Design the sample plate for a PCR cycler: 96 wells of 0.2 mL, used once, 2 million a year. Take the centre of the array as datum. Wells lie at x = ±4.5 to ±49.5 mm and y = ±4.5 to ±31.5 mm, every 9 mm.

Each well seats in a metal pocket with a 17-degree included taper, 5.6 to 6.4 mm across the mouth and at least 13 mm deep. It is closed by a plug 5.6 mm across and 2 to 3 mm long, or by flat film. A lid presses with 300 N over all wells at 105 °C. Spinning reaches 4,000 x g with only the wells supported.

Users must be able to break the plate by hand between any two columns, with 60 N at most. Keep within 127.76 x 85.48 mm, 23 mm high and 20 g. It sees one autoclave run at 121 °C. Samples are read by fluorescence from above, and heat must reach them quickly. No trimming or assembly is available.

Autoclave and mass point to polypropylene, pigmented white to send fluorescence upward and injection moulded in one shot through a central recessed gate.

The outside cone copies the pocket's taper. It is 11 mm high and 6 mm across at the shoulder, so it bears before the tip bottoms. Its wall is 0.28 mm for quick heating. The 5.5 mm seat grips the plug by a nominal 0.1 mm or more, and rims 0.4 mm above the deck give film a flat ring.

A thin web of polypropylene would fold without breaking. Each break line is therefore a 0.2 mm slit crossed by eight bridges, 0.8 x 1.9 mm, notched from below. They yield at 8 x 0.8 x 1.9² / 6 x 30 MPa = 115 N mm and should crack when folded upward. Running on as ribs, they also carry melt across the slits.

The end rails have no wells under them in the centrifuge, so their walls are 0.7 mm, against 1 mm for the deck and skirt of the strips. That keeps their moment at 4,000 x g just under 100 N mm.

CAD program (build123d, mm):

```python
"""Plate."""

from math import cos, radians, tan
from build123d import *

PITCH = 9
COLUMNS, ROWS = 12, 8
LENGTH, WIDTH = 120, 80
DECK_Z = 20
SKIRT_DEPTH = 5.3
SKIRT_DRAFT = 3  # more than the skirt needs, for the shut-offs in the notches
WALL = 1
RAIL_WALL = 0.7  # the end rails are light, to hang on their bridges in a centrifuge
CORNER_R = 4  # beside column 1
CORNER_CUT = 3.5  # beside column 12
CUT_R = 1.5
EDGE_R = 0.3
SCORE_W, SCORE_DEPTH = 0.5, 0.2
SLIT_W = 0.2  # a groove from below opens the score's floor between the bridges
GROOVE_ANGLE = 30
NICK_W, NICK_DEPTH = 1.4, 1.25  # runs on down the skirt as a seam, and parts it
NOTCH_W, SHELF_DEPTH = 3.5, 0.3  # a shelf over each notch ties the deck's edge
NOTCH_EVERY = 3  # strips
BRIDGE_W, BRIDGE_H = 0.8, 1.9  # at the notch
CRACK_DEPTH, RIB_DRAFT = 0.6, 1
HOLE_D, HOLE_Y = 1.3, 37.5
HOLE_SHIFT = 2.2  # off the strip's centre, at row A
SLOT_L, SLOT_W, SLOT_R = 6, 1.4, 0.4
SLOT_X, SLOT_Y = 5 * PITCH, 3 * PITCH
PIN_DRAFT = 3
DIMPLE_R, DIMPLE_DEPTH = 2, 0.6
GATE_D = 1.2
GATE_STUB = 0.3  # where the hot tip breaks off
PAD_D, PAD_H = 4, 0.6  # keeps the wall under the recess; the groove halves it
GATE_BRIDGE_W, GATE_BRIDGE_H = 1.4, 0.7  # under the pip, notched like the others
RIM_D, RIM_H = 7, 0.4
RIM_EASE = 0.1
COLLAR_D, ROOT_EASE = 6.5, 0.25
SHOULDER_D, CONE_H, CONE_ANGLE = 6, 11, 17  # the cone bears before the tip bottoms
TIP_R = 1.1
WELL_DRAFT = 0.5
MOUTH_D, LEAD_IN = 6, 0.5
SEAT_D, SEAT_DEPTH = 5.5, 3.2
NECK_D, STEP_H = 5.2, 0.3
CONE_WALL, FLOOR = 0.28, 0.35
TOP_Z = DECK_Z + RIM_H
UNDER_Z = DECK_Z - WALL
SKIRT_Z = DECK_Z - SKIRT_DEPTH
SLIT_Z = DECK_Z - SCORE_DEPTH
CRACK_Z = SLIT_Z - BRIDGE_H
RIB_Z = CRACK_Z - CRACK_DEPTH
GATE_Z = DECK_Z - DIMPLE_DEPTH
SEAT_Z = TOP_Z - SEAT_DEPTH
FLARE = SKIRT_DEPTH * tan(radians(SKIRT_DRAFT))
LINES_X = [(i - COLUMNS / 2) * PITCH for i in range(COLUMNS + 1)]
NOTCHES_X = LINES_X[::NOTCH_EVERY]
SEAMS_X = [x for x in LINES_X if x not in NOTCHES_X]
WELLS = GridLocations(PITCH, PITCH, COLUMNS, ROWS).locations
DRAFT_SLOPE = tan(radians(WELL_DRAFT))
GROOVE_SLOPE = tan(radians(GROOVE_ANGLE))
CRACK = [(0, 0), (-WALL * GROOVE_SLOPE, -WALL), (WALL * GROOVE_SLOPE, -WALL)]
CONE_SLOPE = tan(radians(CONE_ANGLE / 2))
TIP_D = SHOULDER_D - 2 * CONE_H * CONE_SLOPE


def skirt_block(inset=0):
    """The drafted outline of deck and skirt, or of the hollow inside them."""
    with BuildPart() as block:
        with BuildSketch(Plane.XY.offset(DECK_Z - inset)) as outline:
            Rectangle(LENGTH, WIDTH)
            chamfer(outline.vertices().group_by(Axis.X)[0], CORNER_CUT)
            fillet(outline.vertices().group_by(Axis.X)[-1], CORNER_R)
            fillet(outline.vertices().filter_by(lambda v: v.X < 0), CUT_R)
            if inset:
                offset(amount=-inset)
        extrude(amount=inset - SKIRT_DEPTH, taper=-SKIRT_DRAFT)
        fillet(block.edges().group_by(Axis.Z)[-1], EDGE_R)
    return block.part


def solid_deck():
    """The deck with all that shows from above, before it is hollowed."""
    with BuildPart() as deck:
        add(skirt_block())
        # Scores
        with BuildSketch(Plane.XZ):
            with Locations([(x, DECK_Z) for x in LINES_X]):
                Polygon((-SCORE_W / 2, 0), (-SLIT_W / 2, -SCORE_DEPTH), (SLIT_W / 2, -SCORE_DEPTH),
                        (SCORE_W / 2, 0), align=None)
        extrude(amount=WIDTH / 2, both=True, mode=Mode.SUBTRACT)
        # Shelves over the notches
        with BuildSketch(Plane.XY.offset(DECK_Z)):
            with Locations([(x, side * WIDTH / 2) for x in NOTCHES_X for side in (-1, 1)]):
                Rectangle(NICK_W, 2 * NICK_DEPTH)
        extrude(amount=-SHELF_DEPTH, taper=PIN_DRAFT, mode=Mode.SUBTRACT)
        # Nicks and skirt seams
        for side in (-1, 1):
            with BuildSketch(Plane.XY.offset(DECK_Z)):
                with Locations([(x, side * WIDTH / 2) for x in SEAMS_X]):
                    Polygon((-NICK_W, NICK_DEPTH), (0, -NICK_DEPTH), (NICK_W, NICK_DEPTH),
                            align=None, rotation=90 - 90 * side)
            extrude(amount=DECK_Z, dir=(0, side * FLARE, -SKIRT_DEPTH), mode=Mode.SUBTRACT)
        # Holes and slots
        with BuildSketch(Plane.XY.offset(DECK_Z)):
            with Locations((0, HOLE_Y), (-HOLE_SHIFT, -HOLE_Y)):
                with GridLocations(PITCH, 0, COLUMNS, 1):
                    Circle(HOLE_D / 2)
            with GridLocations(2 * SLOT_X, 0, 2, 1):
                RectangleRounded(SLOT_L, SLOT_W, SLOT_R)
            with GridLocations(0, 2 * SLOT_Y, 1, 2):
                RectangleRounded(SLOT_W, SLOT_L, SLOT_R)
        extrude(amount=-WALL, taper=PIN_DRAFT, mode=Mode.SUBTRACT)
        # Gate recess and the stub of the gate
        with Locations((0, 0, GATE_Z + DIMPLE_R)):
            Sphere(DIMPLE_R, mode=Mode.SUBTRACT)
        with Locations((0, 0, GATE_Z)):
            Cylinder(GATE_D / 2, 2 * GATE_STUB)
    return deck.part


def underside():
    """The hollow under the deck: it runs up into the scores, but round the bridges."""
    rails, strips = skirt_block(RAIL_WALL), skirt_block(WALL)
    with BuildPart() as hollow:
        # Deeper under the end rails than under the strips
        add(rails)
        Box(COLUMNS * PITCH + SCORE_W, 2 * WIDTH, 2 * TOP_Z, mode=Mode.SUBTRACT)
        add(strips)
        # Pad under the gate
        with BuildSketch(Plane.XY.offset(UNDER_Z)):
            Circle(PAD_D / 2)
        extrude(amount=-PAD_H, taper=GROOVE_ANGLE, mode=Mode.SUBTRACT)
        # Grooves under the scores
        with BuildSketch(Plane.XZ):
            with Locations([(x, SLIT_Z) for x in LINES_X]):
                Trapezoid(SLIT_W + 2 * BRIDGE_H * GROOVE_SLOPE, BRIDGE_H, 90 - GROOVE_ANGLE,
                          align=(Align.CENTER, Align.MAX))
        extrude(amount=WIDTH / 2 - WALL, both=True)
        # Ribs along the rows, and the gate's bridge
        with BuildSketch(Plane.XY.offset(SLIT_Z)):
            with GridLocations(0, PITCH, 1, ROWS):
                Rectangle(LENGTH, BRIDGE_W + BRIDGE_H * tan(radians(RIB_DRAFT)))
        extrude(amount=RIB_Z - SLIT_Z, taper=RIB_DRAFT, mode=Mode.SUBTRACT)
        with BuildSketch(Plane.XY.offset(SLIT_Z)):
            Rectangle(PAD_D / 2, GATE_BRIDGE_W)
        extrude(amount=UNDER_Z - PAD_H - SLIT_Z, taper=RIB_DRAFT, mode=Mode.SUBTRACT)
        # Notches that start the cracks
        with BuildSketch(Plane.XZ):
            with Locations([(x, CRACK_Z) for x in LINES_X]):
                Polygon(*CRACK, align=None)
        extrude(amount=WIDTH / 2 - WALL, both=True)
        with BuildSketch(Plane.XZ):
            with Locations((0, GATE_Z - GATE_BRIDGE_H)):
                Polygon(*CRACK, align=None)
        extrude(amount=PAD_D / 2, both=True)
    return hollow.part


def well_outside():
    """Rim, collar, neck, cone and tip of one well, solid."""
    collar_z = SEAT_Z - STEP_H
    neck_z = collar_z - STEP_H
    tip = (TIP_D / 2, 0)
    root = (COLLAR_D / 2 + (UNDER_Z - collar_z) * DRAFT_SLOPE, UNDER_Z)
    lip = (RIM_D / 2, TOP_Z)
    with BuildPart() as well:
        with BuildSketch(Plane.XZ) as section:
            Polygon((0, 0), tip, (SHOULDER_D / 2, CONE_H),
                    (SHOULDER_D / 2 + (neck_z - CONE_H) * DRAFT_SLOPE, neck_z), (COLLAR_D / 2, collar_z),
                    root, (RIM_D / 2 + (TOP_Z - UNDER_Z) * tan(radians(PIN_DRAFT)), UNDER_Z),
                    lip, (0, TOP_Z), align=None)
            fillet(section.vertices().sort_by_distance(tip)[0], TIP_R)
            chamfer(section.vertices().sort_by_distance(root)[0], ROOT_EASE)
            chamfer(section.vertices().sort_by_distance(lip)[0], RIM_EASE)
        revolve(axis=Axis.Z)
    return well.part


def well_bore():
    """Lead-in, cap seat, step, neck, cone and floor of one well."""
    neck_z = SEAT_Z - STEP_H
    foot_r = TIP_D / 2 - CONE_WALL / cos(radians(CONE_ANGLE / 2))  # the inner cone's radius at z = 0
    cone_z = (NECK_D / 2 - neck_z * DRAFT_SLOPE - foot_r) / (CONE_SLOPE - DRAFT_SLOPE)
    with BuildPart() as bore:
        with BuildSketch(Plane.XZ) as section:
            Polygon((0, FLOOR), (foot_r + FLOOR * CONE_SLOPE, FLOOR),
                    (foot_r + cone_z * CONE_SLOPE, cone_z), (NECK_D / 2, neck_z),
                    (SEAT_D / 2 - (SEAT_DEPTH - LEAD_IN) * DRAFT_SLOPE, SEAT_Z),
                    (SEAT_D / 2, TOP_Z - LEAD_IN), (MOUTH_D / 2, TOP_Z), (0, TOP_Z), align=None)
            fillet(section.vertices().group_by(Axis.Y)[0].sort_by(Axis.X)[-1], TIP_R - CONE_WALL)
        revolve(axis=Axis.Z)
    return bore.part


deck, hollow = solid_deck(), underside()
outside, bore = well_outside(), well_bore()
with BuildPart() as plate:
    add(deck)
    add(hollow, mode=Mode.SUBTRACT)
    # V notches mark the blocks of 24 wells
    with BuildSketch(Plane.XZ.offset(WIDTH / 2), Plane.XZ.offset(-WIDTH / 2)):
        with Locations([(x, 0) for x in NOTCHES_X]):
            Polygon((-NOTCH_W / 2, SKIRT_Z), (NOTCH_W / 2, SKIRT_Z),
                    (SLIT_W / 2, UNDER_Z), (-SLIT_W / 2, UNDER_Z), align=None)
    extrude(amount=2 * WALL, both=True, mode=Mode.SUBTRACT)
    # Wells
    with Locations(WELLS):
        add(outside)
        add(bore, mode=Mode.SUBTRACT)

result = plate.part
```
